Four legs carry a drone, each held under its bottom plate by one of these; 4,000 a year. Datum: the point where the leg's axis meets the plate's underside.
- The leg is a 16 mm carbon tube with a 1 mm wall. It runs down and outward, 24° from upright, and must be replaceable with hand tools.
- The plate, 3 mm thick, has four 2.7 mm holes, 26 mm apart along the drone and 27 mm across. Their centre is 4 mm inboard of the datum.
- The screws there are driven from the plate's top, with no second tool below.
- A 4.5 mm screw head stands 2.5 mm below the plate, 15.8 mm to one side and 10.2 mm inboard. It is on the other side at the next leg, and one part must serve all four.
- Hard landing: 122 N upward at the foot, 147 mm outboard. Wet ground.

The landing load makes 122 x 0.147 = 18 N m at the plate, so the part needs a wide foot and a long grip on the leg. The slanted hub and its ribs suit moulding, in PA6-GF30 for stiffness.

The flange is 33 x 34 mm and 4.5 mm thick. The bolts on the pulled side take about 270 N each. Both its sides are waisted to clear the screw head, so one part fits every corner. A low rib beside each row of locknuts keeps them from turning while the bolts are driven from above. The bolt holes are askew to the mould's pulls, so they are drilled in a jig.

The tapering eight-sided hub holds the leg over 17 mm, and the leg's end rests on a ledge inside. A 1.2 mm slit and one M2.5 screw clamp it. The leg presses on the hub's mouth with about 1.5 kN in that landing, which has to be proved by test.

The part in CadQuery (millimetres):

```python
"""Leg socket."""

from math import cos, radians, sin
import cadquery as cq

DRAFT = 1
M2, M25, M3 = 2, 2.5, 3
CLEAR = {M2: 2.2, M25: 2.7, M3: 3.2}
NUT_FLATS = {M2: 4, M25: 5, M3: 5.5}
NUT_HIGH = {M2: 1.6, M25: 2, M3: 2.4}
NUT_PLAY = 0.1
MOULDED_PLAY = 0.15
LEAD_IN = 0.6
LEG_D = 16
SPLAY = 24
FLANGE_Y, FLANGE_SCREWS = -4, (26, 27)  # bolted through the bottom plate
FLANGE, FLANGE_T, FLANGE_R, FLANGE_DRAFT, FLANGE_WAIST = (33, 34), 4.5, 3.5, 0.6, (26, 15)  # the waist clears the screw head under the plate
FENCE_W = 2  # a rib beside each row of nuts keeps them from turning
HUB_R, HUB_SEAT, HUB_MOUTH, HUB_HOLLOW = (12.3, 11), 5.5, 22.5, 13  # an octagon, from flange to mouth
HUB_RIB_W, HUB_RIB_HALF = 3, 12.7
HUB_SLIT, HUB_EAR_W, HUB_EAR_R, HUB_PINCH = (1.2, 11), 9, 4, (14, 18.5)
SIDES = (-1, 1)


def grid(long, wide, y=0):
    return [(a * long / 2, y + b * wide / 2) for a in SIDES for b in SIDES]


HUB_SCREWS = grid(*FLANGE_SCREWS, FLANGE_Y)


def seat(across, deep):
    """The core of a tube's seat, down from its mouth at z = 0, with a lead-in."""
    r = (across + MOULDED_PLAY) / 2
    return (
        cq.Workplane("XZ")
        .polyline([(0, 2 * across), (0, -deep), (r, -deep), (r, -LEAD_IN), (r + LEAD_IN, 0), (r + LEAD_IN, 2 * across)])
        .close()
        .revolve(360, (0, 0, 0), (0, 1, 0))
    )


LEG_PLANE = cq.Plane(
    origin=(0, 0, 0), xDir=(1, 0, 0), normal=(0, -sin(radians(SPLAY)), cos(radians(SPLAY)))
)  # its z runs up the leg
HUB_PINCH_AT = LEG_PLANE.toWorldCoords((0, -HUB_PINCH[0], -HUB_PINCH[1]))


def hub_bore():
    """The seat of the 16 mm leg and the slit, as one core."""
    mouth = LEG_PLANE.location * cq.Location((0, 0, -HUB_MOUTH), (1, 0, 0), 180)
    bore = cq.Workplane(obj=seat(LEG_D, HUB_MOUTH - HUB_SEAT).val().moved(mouth))
    slit_long = HUB_PINCH[0] + 2 * HUB_EAR_R
    slit = (
        cq.Workplane(LEG_PLANE)
        .workplane(offset=HUB_SLIT[1] - HUB_MOUTH)
        .center(0, -slit_long / 2)
        .rect(HUB_SLIT[0], slit_long)
        .extrude(-2 * HUB_MOUTH)
    )
    return bore.union(slit)


def hub_hollow():
    """Over the leg's end; the ledge that is left carries the leg."""
    return (
        cq.Workplane(LEG_PLANE)
        .workplane(offset=-HUB_SEAT)
        .circle(HUB_HOLLOW / 2)
        .extrude(2 * HUB_SEAT, taper=-DRAFT)
    )


def leg_socket_moulding():
    flange = (
        cq.Workplane("YZ")
        .center(FLANGE_Y, 0)
        .rect(FLANGE[1], 2 * FLANGE_T)
        .extrude(FLANGE[0] / 2, taper=FLANGE_DRAFT)
        .rarray(FLANGE_SCREWS[1] - NUT_FLATS[M25] - FENCE_W, 1, 2, 1)
        .rect(FENCE_W, 2 * (FLANGE_T + NUT_HIGH[M25]))
        .extrude(FLANGE[0] / 2, taper=FLANGE_DRAFT)
        .mirror("YZ", union=True)
    )
    x, half = (size / 2 for size in FLANGE_WAIST)
    waist = (
        cq.Workplane("XY", origin=(0, FLANGE_Y, -2 * FLANGE_T))
        .polyline([(x, -half), (x + half, -2 * half), (x + half, 2 * half), (x, half)])
        .close()
        .extrude(2 * FLANGE_T)
        .mirror("YZ", union=True)
    )
    outline = (
        cq.Workplane("XY", origin=(0, FLANGE_Y, -2 * FLANGE_T))
        .rect(FLANGE[0], FLANGE[1] + 0.2)
        .extrude(2 * FLANGE_T)
        .edges("|Z")
        .fillet(FLANGE_R)
        .cut(waist)
    )
    hub = (
        cq.Workplane(LEG_PLANE)
        .workplane(offset=-HUB_MOUTH)
        .polygon(8, 2 * HUB_R[1])
        .workplane(offset=HUB_MOUTH + HUB_SEAT)
        .polygon(8, 2 * HUB_R[0])
        .loft(ruled=True)
    )
    start, end = 0.5 - HUB_MOUTH, HUB_RIB_W
    ribs = (
        cq.Workplane(cq.Plane(origin=(0, 0, 0), xDir=LEG_PLANE.zDir, normal=(1, 0, 0)))
        .center((start + end) / 2, 0)
        .slot2D(end - start, HUB_RIB_W)
        .extrude(HUB_RIB_HALF, taper=DRAFT)
        .mirror("YZ", union=True)
    )
    pinch = cq.Plane(origin=HUB_PINCH_AT, xDir=LEG_PLANE.yDir, normal=(1, 0, 0))
    ear_high = 2 * HUB_EAR_R - 0.4
    ears = (
        cq.Workplane(pinch)
        .center(HUB_EAR_R / 2, 0)
        .slot2D(HUB_EAR_R + ear_high, ear_high)
        .extrude(HUB_EAR_W / 2, taper=DRAFT)
        .mirror("YZ", union=True)
    )
    above = cq.Workplane("XY").box(4 * LEG_D, 4 * LEG_D, 2 * LEG_D, centered=(True, True, False))
    screw = (
        cq.Workplane(pinch)
        .workplane(offset=-HUB_EAR_W)
        .circle(CLEAR[M25] / 2)
        .extrude(2 * HUB_EAR_W)
    )
    nut = (
        cq.Workplane(pinch)
        .workplane(offset=HUB_EAR_W / 2 - 1)
        .polygon(6, (NUT_FLATS[M25] + NUT_PLAY) / cos(radians(30)))
        .extrude(3)
    )
    return (
        flange.intersect(outline)
        .union(hub)
        .union(ribs)
        .union(ears)
        .cut(above)
        .cut(hub_bore())
        .cut(hub_hollow())
        .cut(screw)
        .cut(nut)
    )


screws = cq.Workplane("XY").pushPoints(HUB_SCREWS).circle(CLEAR[M25] / 2).extrude(-FLANGE_T)

result = leg_socket_moulding().cut(screws)
```
